Lid for a robot's controller box, 400 a year. Origin at the box's centre, z from its underside, y forward.

- Base: 98 x 73, walls 2, rim at z = 22.5; 10 mm posts at (±44, ±42) take 2.2 x 9.5 tapping screws. Its rear wall is missing above z = 16.7 from x = -3.8 to 30.3.
- Touchscreen: 84 x 57 x 3.2, centred at x = 0.5, glued in. It shows 74 x 53.5, centred at x = -1.5.
- Display board: z = 21.2 to 22.8, to be located by its 2.6 mm holes at (-24, 30.3) and (24, -30.3).
- Camera: 8.5 square, 3 deep, with a 5.5 mm lens 1.7 long. It looks through the front wall at x = 0, z = 18 and must sit upright.
- USB plug: grip 12.4 x 6.5, entering from behind at x = -18.3, z = 19.6, in a bay from x = -30.5 to -8.5 that ends at y = -28.5.

Assembly happens in the upturned lid.

With one lid a kit and features hanging from it at several depths, sintering in PA12 beats paying for a mould. It prints open side up.

The top is at z = 30. A 1.2 mm skin frames the window, and the screen lies behind it in a pocket with 0.4 mm of play. Since the box is built upside down in the lid, the lid does the locating: two 2.2 mm pegs reach to z = 19, through the display board's holes, and a square pocket with 0.2 mm of play keeps the camera upright.

Lips 1.2 mm thick and 1.5 deep centre the lid in the base with 0.3 mm of play. A tongue, 5.5 mm long, fills the gap in the rear wall. Above the USB bay the roof slopes up to the rear, and a cut clears the plug's grip by 0.3 mm. The lid screws sink 5 mm into the corners, which leaves 7 mm of each in its post.

The part in CadQuery (millimetres):

```python
"""Controller lid."""

import cadquery as cq

TAP_HOLE = 2.6
TAP_BORE = 4.6
LEAD_IN = 0.4
WINDOW_PLAY = 0.4
PCB_T = 1.6
CTRL_W = 98
CTRL_D = 73
CTRL_H = 30
SEAM_Z = 22.5
WALL = 2
POST_X, POST_Y, POST_D = 44, 42, 10
LID_R, POST_R, LID_SKIN, LID_SCREW_Z, LIP_H, LIP_T, LIP_PLAY = 3, 2.5, 1.2, 25, 1.5, 1.2, 0.3
SCREEN_W, SCREEN_D, SCREEN_X = 74, 53.5, -1.5
LCD_W, LCD_D, LCD_T, LCD_X = 84, 57, 3.2, 0.5
RECESS_X0, RECESS_X1, RECESS_Y, RECESS_R, RECESS_TOP = -30.5, -8.5, -28.5, 2.5, 26.5
JACK_PITCH = 16.7
BOARD_Z = 6.6
BOARD_TOP = BOARD_Z + PCB_T
STANDOFF_L = 13
LID_PEGS = [(-24, 30.3), (24, -30.3)]
PEG_D = 2.2
PEG_END = 19
UPPER_Z = BOARD_TOP + STANDOFF_L
XT_X = 4.3
XT_W = 15.6
XT_H = 8.2
XT_Z = BOARD_TOP + XT_H / 2
SWITCH_X = 25.3
SWITCH_TRAVEL = 3.6
KNOB = 4.4
USB_X = -18.3
USB_H = 3.2
USB_GRIP_W, USB_GRIP_H = 12.4, 6.5  # the largest grip of a USB-C plug
CAMERA, CAMERA_T, LENS_D, LENS_L, CAMERA_Z, CAMERA_PLAY, HOLDER_WALL = 8.5, 3, 5.5, 1.7, 18, 0.2, 1.2
CAMERA_Y = CTRL_D / 2 - WALL - LIP_PLAY - LENS_L
UP = (True, True, False)
POSTS = [(sx * POST_X, sy * POST_Y) for sy in (1, -1) for sx in (-1, 1)]


def level(z):
    return cq.Workplane("XY", origin=(0, 0, z))


def recess(grow=0):
    """The bay in the rear wall that lets a USB plug reach its socket."""
    return (
        cq.Workplane("XY")
        .box(RECESS_X1 - RECESS_X0 + 2 * grow, CTRL_D / 2, CTRL_H, centered=(True, False, False))
        .edges("|Z")
        .fillet(RECESS_R + grow)
        .translate(((RECESS_X0 + RECESS_X1) / 2, RECESS_Y + grow - CTRL_D / 2, 0))
    )


def rails():
    """The two side rails that end in the corner posts."""
    return (
        level(SEAM_Z)
        .pushPoints([(-POST_X, 0), (POST_X, 0)])
        .slot2D(2 * POST_Y + POST_D, POST_D, 90)
        .extrude(CTRL_H - SEAM_Z)
        .edges(">Z")
        .fillet(POST_R)
    )


def inset_block(inset, z, height):
    """A block with rounded corners, set in from the controller's outline."""
    return (
        level(z)
        .box(CTRL_W - 2 * inset, CTRL_D - 2 * inset, height, centered=UP)
        .edges("|Z")
        .fillet(1)
    )


TONGUE_X = (XT_X - XT_W / 2 - LIP_PLAY, SWITCH_X + (KNOB + SWITCH_TRAVEL) / 2 + 1)
TONGUE_Z = XT_Z + XT_H / 2 + LIP_PLAY


def controller_body():
    """The controller's main block, with the USB bay cut into its rear."""
    return (
        cq.Workplane("XY")
        .box(CTRL_W, CTRL_D, CTRL_H, centered=UP)
        .cut(recess())
        .edges("|Z")
        .edges(
            cq.selectors.BoxSelector(
                (RECESS_X0 - 1, -CTRL_D / 2 - 0.01, 0),
                (RECESS_X1 + 1, -CTRL_D / 2 + 0.01, CTRL_H),
            )
        )
        .fillet(RECESS_R - 0.5)
    )


under = CTRL_H - LID_SKIN
bay = (
    cq.Workplane("YZ")
    .polyline([(-CTRL_D / 2, SEAM_Z), (RECESS_Y - LIP_T, SEAM_Z), (-CTRL_D / 2, RECESS_TOP)])
    .close()
    .extrude(RECESS_X0 - RECESS_R)
    .cut(controller_body())
)
cavity = inset_block(WALL + LIP_PLAY + LIP_T, SEAM_Z, under - LCD_T - SEAM_Z).cut(recess(WALL + LIP_PLAY))

lid = (
    level(SEAM_Z)
    .box(2 * POST_X, CTRL_D, CTRL_H - SEAM_Z, centered=UP)
    .edges("|X and >Z")
    .fillet(LID_R)
    .union(rails())
    .cut(cavity)
)
lcd = cq.Workplane("XY", origin=(LCD_X, 0, SEAM_Z)).box(
    LCD_W + 2 * WINDOW_PLAY, LCD_D + 2 * WINDOW_PLAY, under - SEAM_Z, centered=UP
)
screen = cq.Workplane("XY", origin=(SCREEN_X, 0, under)).box(SCREEN_W, SCREEN_D, LID_SKIN, centered=UP)
lid = lid.cut(lcd).cut(screen)

# The USB bay's roof slopes up to the rear face, and clears the plug's grip
grip = cq.Workplane("XY", origin=(USB_X, RECESS_Y, UPPER_Z - USB_H / 2)).box(
    USB_GRIP_W + 2 * LIP_PLAY, CTRL_D / 2, USB_GRIP_H + 2 * LIP_PLAY
)
lid = lid.cut(bay).cut(grip)

# Lips locate it in the base; the tongue closes the wall over power socket and switch
lips = (
    inset_block(WALL + LIP_PLAY, SEAM_Z - LIP_H, LIP_H)
    .cut(inset_block(WALL + LIP_PLAY + LIP_T, SEAM_Z - LIP_H, LIP_H))
    .cut(level(SEAM_Z - LIP_H).box(CTRL_W, 3 * JACK_PITCH, LIP_H, centered=UP))
    .cut(level(SEAM_Z - LIP_H).box(2 * (WALL + 1 - RECESS_X0), CTRL_D, LIP_H, centered=UP))
)
tongue = cq.Workplane("XY", origin=(sum(TONGUE_X) / 2, -CTRL_D / 2 + WALL / 2, TONGUE_Z + LIP_PLAY)).box(
    TONGUE_X[1] - TONGUE_X[0] - 2 * LIP_PLAY, WALL, SEAM_Z - TONGUE_Z - LIP_PLAY, centered=UP
)
lid = lid.union(lips).union(tongue)

# Two pegs locate the display board, and a square pocket sets the camera upright
pegs = (
    level(PEG_END)
    .pushPoints(LID_PEGS)
    .circle(PEG_D / 2)
    .extrude(under - PEG_END)
    .edges("<Z")
    .chamfer(LEAD_IN)
)
pocket = CAMERA + 2 * CAMERA_PLAY
holder_h = under - CAMERA_Z + pocket / 2 + HOLDER_WALL
holder = (
    cq.Workplane("XZ", origin=(0, CAMERA_Y + LENS_L, 0))
    .moveTo(0, under - holder_h / 2)
    .rect(pocket + 2 * HOLDER_WALL, holder_h)
    .moveTo(0, CAMERA_Z)
    .circle(LENS_D / 2 + LIP_PLAY)
    .extrude(LENS_L + CAMERA_T - 1)
)
camera = cq.Workplane("XY", origin=(0, CAMERA_Y - CAMERA_T / 2, CAMERA_Z)).box(pocket, CAMERA_T, pocket)
lid = lid.union(pegs).union(holder).cut(camera)

lid = (
    lid.copyWorkplane(level(CTRL_H))
    .pushPoints(POSTS)
    .cboreHole(TAP_HOLE, TAP_BORE, CTRL_H - LID_SCREW_Z)
)

result = lid
```
